- Frame plate in a tall robot's head. 200 a year, indoors.
- Datum: robot's axis; x right, y back, mm.
- Below: four 20 mm square posts, M6 ends, at (±80, −125) and (±80, 150).
- Above: four pillars for the cap, M6 ends, at (±95, −55) and (±95, 105).
- Housing brackets, held by M4 from above at (±129.3, −45) and (±129.3, 115).
- Two loudspeakers hang below, M4 threads at (±125, 13) and (±125, 57).
- Cables: grommet for a 36 mm hole at (0, 100).
- The housing is lowered over the plate. Clear inside: 284 x 361, corner radius 47, centred on y = 18.5. Inside it, nuts at x = ±80 reach back to y = −157; two necks with 28 mm nuts, at x = 0 and 55, reach forward to y = 174.
- Load: 66 N sideways, 120 mm above the plate.

Everything here bolts to one level, so a flat plate does the job: 5 mm 5052 aluminium, cut by laser, then drilled and tapped in a jig. The thickness gives the housing's M4 screws seven turns of thread, so they need no nuts.

The push makes 7.9 N m, or about 21 N at each pillar. Over 72 mm to the nearest post that is 1.5 N m; in a strip 60 mm wide, 6 MPa.

The outline is 283 x 360 mm, 0.5 mm clear of the housing all round. A shallow notch 188 mm wide in front lets the nuts pass as the housing comes down. At the back two notches, each 36 mm wide and cut to y = 169, clear the two necks by 5 mm.

CAD program (build123d, mm):

```python
"""Head plate."""

from build123d import *

WALL = 3  # shells, mouldings and sheet panels
PLATE = 5  # frame plates
SEAM = 0.5  # between two panels
CLEAR = {3: 3.4, 4: 4.5, 5: 5.5, 6: 6.6, 8: 8.5, 12: 12.5, 16: 16.5}  # holes for screws and threaded necks
GROMMET_HOLE = 36
FREEWHEEL_X = 55
LUG_REACH = 13
SPEAKER = (70, 30, 90)
SPEAKER_HOLES = 22
STOP_DEPTH = 30
TOWER_R = 50
HEAD_W = 290
HEAD_FRONT = -165
HEAD_REAR = 202
CHEST_X = (141, 94)
HEAD_SIDE_Y = 35
NECK_POST_X = 80
NECK_POST_Y = (-125, 150)
HEAD_LUG_Y = (-45, 115)
CAP_PILLAR_X = 95
CAP_PILLAR_Y = (-55, 105)
HEAD_RISER = (0, 100)


def pair(x, *rest):
    return [(-x, *rest), (x, *rest)]


def corners(x, y, about=(0, 0)):
    return [(about[0] + i * x, about[1] + j * y) for j in (-1, 1) for i in (-1, 1)]


def punch(diameter, points):
    """Holes in the sketch that is being drawn."""
    with Locations(*points):
        Circle(diameter / 2, mode=Mode.SUBTRACT)


def head_plan(inset):
    with BuildSketch() as plan:
        with Locations((0, (HEAD_FRONT + HEAD_REAR) / 2)):
            RectangleRounded(HEAD_W - 2 * inset, HEAD_REAR - HEAD_FRONT - 2 * inset, TOWER_R - inset)
    return plan.sketch


HEAD_LUG_X = HEAD_W / 2 - WALL + 0.3 - LUG_REACH
HEAD_SPEAKER_X = HEAD_W / 2 - WALL - 2 - SPEAKER[1] / 2


def neck_posts():
    return [p for y in NECK_POST_Y for p in pair(NECK_POST_X, y)]


def cap_pillars():
    return [p for y in CAP_PILLAR_Y for p in pair(CAP_PILLAR_X, y)]


def head_speaker_screws():
    return corners(HEAD_SPEAKER_X, SPEAKER_HOLES, (0, HEAD_SIDE_Y))


with BuildPart() as part:
    with BuildSketch():
        add(head_plan(WALL + SEAM))
        with Locations((0, HEAD_FRONT)):  # the chest panel's nuts pass here, and stop button and freewheel lever behind
            RectangleRounded(2 * CHEST_X[1], 30, 5, mode=Mode.SUBTRACT)
        with Locations((0, HEAD_REAR), (FREEWHEEL_X, HEAD_REAR)):
            RectangleRounded(36, 2 * STOP_DEPTH + 6, 5, mode=Mode.SUBTRACT)
        punch(CLEAR[6], neck_posts() + cap_pillars())
        punch(4, [p for y in HEAD_LUG_Y for p in pair(HEAD_LUG_X, y)])
        punch(CLEAR[4], head_speaker_screws())
        punch(GROMMET_HOLE, [HEAD_RISER])
    extrude(amount=PLATE)

result = part.part
```
